The front bearings of a 30,000 rpm drilling spindle need a carrier on the main housing's front face, which offers an 88 mm bore, six M5 threads on a 102 mm circle (every 60° from 15°) and, on a 108 mm circle with 90° at the top and 0° on the right as seen from behind, ducts for a temperature probe (0°), oil-air (34°), sealing air (58°) and spent oil (270°). Forwards from that face, two 55 x 80 x 13 bearings and their spacer fill -4 to 32 mm, the spacer meets oil, drain and an M4 locking screw (292°) at 14 mm, and a cover with a 5 mm spigot seats at 37 mm, with four M4 screws on an 89 mm circle (26°, 154°, 213° and 327°), the air at 58° and, at 33.5 mm, a notch in its spigot for spent oil (270°). The carrier takes 600 N sideways and 1,840 N rearwards, clears a 62 mm shaft collar, is splashed with coolant, and stays within 122 mm to leave mounting screws reachable; 300 a year.

Bearing bore and spigot must share one axis, so I turn the part from C45 bar and grind both in one chucking. A matt zinc finish protects it from splash. Bore and spigot are masked, as 0.008 mm of zinc a side would use up their 0.01 mm of play.

The bore is 80.01 mm, an easy sliding fit for the outer rings. It ends at a 72 mm opening, which clears the shaft collar and leaves a shoulder 4 mm high and 7 mm thick. Shear there is 1,840/(3.14 x 80 x 7) = 1 MPa. The 87.99 mm spigot centres the part in the main housing.

At 117 mm outside, the 4 mm ducts keep 2.5 mm of steel outside them, and the mounting screws stay within reach. Cross holes of 2.5 mm join oil ducts and bore; their outer ends are reamed to 3.5 mm for pressed plugs. The probe pocket runs 25 mm forwards, alongside the bearings. The M5 heads sit 16 mm deep, so a 30 mm screw puts 9 mm into the main housing.

The part in build123d (millimetres):

```python
"""Front housing.

z runs rearwards from the face that takes the cover; the main housing's front face is at z = 37.
+Y is up, and angles start at +X. HEAD_Z, HOUSING_Z and FRONT_Z count from the spindle's nose.
"""

from collections import namedtuple
from math import cos, radians, sin, tan
from build123d import *

HEAD_Z = 23
HOUSING_Z = 60
FRONT_Z = 28
HEAD_D = 117
COVER_CIRCLE = 89
COVER_ANGLES = (26, 154, 213, 327)
SEAT = 0.01
HEAD_CIRCLE, HEAD_ANGLES, HEAD_SINK, SPIGOT_D, SPIGOT_L = 102, range(15, 360, 60), 16, 88, 11
DUCT_CIRCLE = 108
RECESS = 0.75
PROBE = 0
FRONT_OIL = 34
AIR = 58
DRAIN = 270
DUCT_PLUG = (3.5, 2)
SPACER_ANGLE = 292
COUNTERSINK = 9.8
Bearing = namedtuple("Bearing", "bore outside width inner_rim outer_rim ball feed fit")  # fit: keeps the inner ring tight at 42,000 rpm
FRONT = Bearing(55, 80, 13, 63, 72, 7, FRONT_OIL, 0.035)
HEAD_BORE = FRONT.outside + SEAT
SPACER_W = 10
FRONT_SET = 2 * FRONT.width + SPACER_W
HEAD_L = HOUSING_Z - HEAD_Z
DOWN = (Align.CENTER, Align.CENTER, Align.MAX)
Holes = namedtuple("Holes", "name mouths d depth tap point sink", defaults=(None, 140, 0))  # tap: (diameter, pitch, depth)


def polar(d, angle, z=0):
    return Vector(d / 2 * cos(radians(angle)), d / 2 * sin(radians(angle)), z)


def fore(circle, angles, z=0):
    """Mouths of holes in a face that looks forwards."""
    return [Plane(polar(circle, a, z), z_dir=(0, 0, -1)) for a in angles]


def aft(circle, angles, z, x=0, y=0):
    """Mouths of holes in a face that looks rearwards."""
    return [Plane(polar(circle, a, z) + (x, y, 0), z_dir=(0, 0, 1)) for a in angles]


def rim(d, angles, *stations):
    """Mouths of radial holes."""
    return [Plane(polar(d, a, z), z_dir=polar(2, a)) for a in angles for z in stations]


def chamfered(rows):
    """The corners (radius, z) of a turned outline."""
    corners, points = [Vector(d / 2, z) for d, z, *_ in rows], []
    for k, (corner, row) in enumerate(zip(corners, rows)):
        sides = corners[k - 1], corners[(k + 1) % len(rows)]
        points += [corner + (side - corner).normalized() * row[2] for side in sides] if row[2:] else [corner]
    return [(p.X, p.Y) for p in points]


def turned(outside, inside=None, grooves=()):
    """Revolves the half section between two outlines, and cuts its grooves."""
    inside = inside or [(0, outside[0][1]), (0, outside[-1][1])]
    with BuildSketch(Plane.XZ) as section:
        Polygon(*chamfered(outside + inside[::-1]), align=None)
        for g in grooves:
            half = (g.mouth / 2, g.width / 2 + g.ramp), (g.root / 2, g.width / 2)
            Polygon(*[(r, g.z - side * w) for side in (1, -1) for r, w in half[::side]], align=None, mode=Mode.SUBTRACT)
    revolve(section.sketch, Axis.Z)


def drilled(*patterns):
    """Cuts holes with their drill points and threads."""
    for h in patterns:
        with Locations(*h.mouths):
            Cylinder(h.d / 2, h.depth, align=DOWN, mode=Mode.SUBTRACT)
            if h.tap:
                Cylinder(h.tap[0] / 2, h.tap[2], align=DOWN, mode=Mode.SUBTRACT)
            if h.sink:
                Cone(0, h.sink / 2, h.sink / 2, align=DOWN, mode=Mode.SUBTRACT)
            if h.point < 180:
                with Locations((0, 0, -h.depth)):
                    Cone(0, h.d / 2, h.d / 2 / tan(radians(h.point / 2)), align=DOWN, mode=Mode.SUBTRACT)


def plain(d, length, edge=0.3):
    return [(d, 0, edge), (d, length, edge)]


def plugged(mouths, depth, plug=DUCT_PLUG):
    """Cross holes, and the reamed seats on which their plugs stop."""
    return Holes("cross holes", mouths, plug[0] - 1, depth, point=118), Holes("plug seats", mouths, *plug, point=118)


def spacer_screw_hole(d, z):
    return Holes("M4 for the spacer screw", rim(d, [SPACER_ANGLE], z), 3.3, 24, (4, 0.7, 22), 118, COUNTERSINK)


def recesses(mouths):
    return Holes("O-ring recesses", mouths, 7.2, RECESS, point=180)


HEAD_SHOULDER = FRONT_Z + FRONT_SET - HEAD_Z
HEAD_OUT = [*plain(HEAD_D, HEAD_L), (SPIGOT_D - SEAT, HEAD_L), (SPIGOT_D - SEAT, HEAD_L + SPIGOT_L, 1)]
HEAD_IN = [(HEAD_BORE, 0, 0.5), (HEAD_BORE, HEAD_SHOULDER), (FRONT.outer_rim, HEAD_SHOULDER), (FRONT.outer_rim, HEAD_L + SPIGOT_L, 0.5)]
HEAD_FORE = [Holes("counterbores", fore(HEAD_CIRCLE, HEAD_ANGLES), 9.5, HEAD_SINK, point=180), Holes("screw holes", fore(HEAD_CIRCLE, HEAD_ANGLES), 5.5, HEAD_L + 1),
             Holes("M4 holes", fore(COVER_CIRCLE, COVER_ANGLES), 3.3, 10.5, (4, 0.7, 8)),
             recesses(fore(DUCT_CIRCLE, [AIR])), Holes("air duct", fore(DUCT_CIRCLE, [AIR]), 4, HEAD_L + 1)]
HEAD_FEED = HEAD_SHOULDER - FRONT_SET / 2
PROBE_DEPTH = 25
HEAD_AFT = [Holes("oil duct", aft(DUCT_CIRCLE, [FRONT_OIL], HEAD_L), 4, HEAD_L - HEAD_FEED + 2), Holes("drain duct", aft(DUCT_CIRCLE, [DRAIN], HEAD_L), 4, HEAD_L - 2.5),
            Holes("probe pocket", aft(DUCT_CIRCLE, [PROBE], HEAD_L), 4.1, PROBE_DEPTH)]
HEAD_PLUGS = rim(HEAD_D, [FRONT_OIL, DRAIN], HEAD_FEED) + rim(HEAD_D, [DRAIN], 3.5)
HEAD_CROSS, HEAD_LOCK = plugged(HEAD_PLUGS, 19), spacer_screw_hole(HEAD_D, HEAD_FEED)

with BuildPart() as head:
    turned(HEAD_OUT, HEAD_IN)
    drilled(*HEAD_FORE, *HEAD_AFT, *HEAD_CROSS, HEAD_LOCK)

result = head.part
```
